- Seals the canopy of a spraying drone to its frame, round a bay that must reach IP65.
- Both rims follow one ten-cornered outline, symmetric about x = 0. Its right-hand corners, in mm from the centre, are (53, 156), (131, 78), (117, -14), (130, -83) and (55, -156), rounded to 7.
- The frame's flat rim lies 0.5 to 3.9 inside that outline. The canopy's rim covers the first 3.
- Eight screws draw the canopy down to hard stops that leave a 2 mm gap between the rims. The screws lie inside the rim and are sealed separately.
- The canopy may sit 0.5 mm off centre, and is removed for service.
- Spray mist, mud, daily rinsing, 0 to 40 °C.
- 1,000 a year.

The gap is fixed at 2 mm, so the seal must be thicker than that and soft enough for eight small screws to close. I use closed-cell EPDM foam, 3 mm thick, with a self-adhesive underside that holds it on the frame's flat rim when the canopy comes off. It is squeezed by a third, which leaves room for unevenness in two moulded rims.

The strip runs from 0.3 to 3.8 mm inside the outline, so it fills the frame's rim and overhangs its outer edge by 0.2 mm. About 2.5 mm of its 3.5 mm width is squeezed between the two rims, and still 2 mm when the canopy sits 0.5 mm off centre.

It is one closed ring with no joint to leak. The outer corners have a 7 mm radius and the inner ones 3.5 mm, so the width stays even round the bends. With the screws inside the ring, it needs no holes. A flat shape of one thickness suits a steel-rule die, which cuts the whole ring in one stroke.

CAD program (CadQuery, mm):

```python
"""Canopy gasket."""

import cadquery as cq

BODY_PLAN = [(53, 156), (131, 78), (117, -14), (130, -83), (55, -156)]
BODY_CORNER = 7
GASKET_T = 3


def both_sides(half):
    return [*half, *((-p[0], *p[1:]) for p in reversed(half))]


def plate(half, inset, radius):
    """A symmetric plate from its right half, set in and with rounded corners."""
    return (
        cq.Workplane("XY")
        .polyline(both_sides(half)[::-1])
        .close()
        .offset2D(-inset, "intersection")
        .extrude(GASKET_T)
        .edges("|Z")
        .fillet(radius)
    )


gasket = plate(BODY_PLAN, 0.3, BODY_CORNER).cut(
    plate(BODY_PLAN, 3.8, BODY_CORNER - 3.5)
)

result = gasket
```
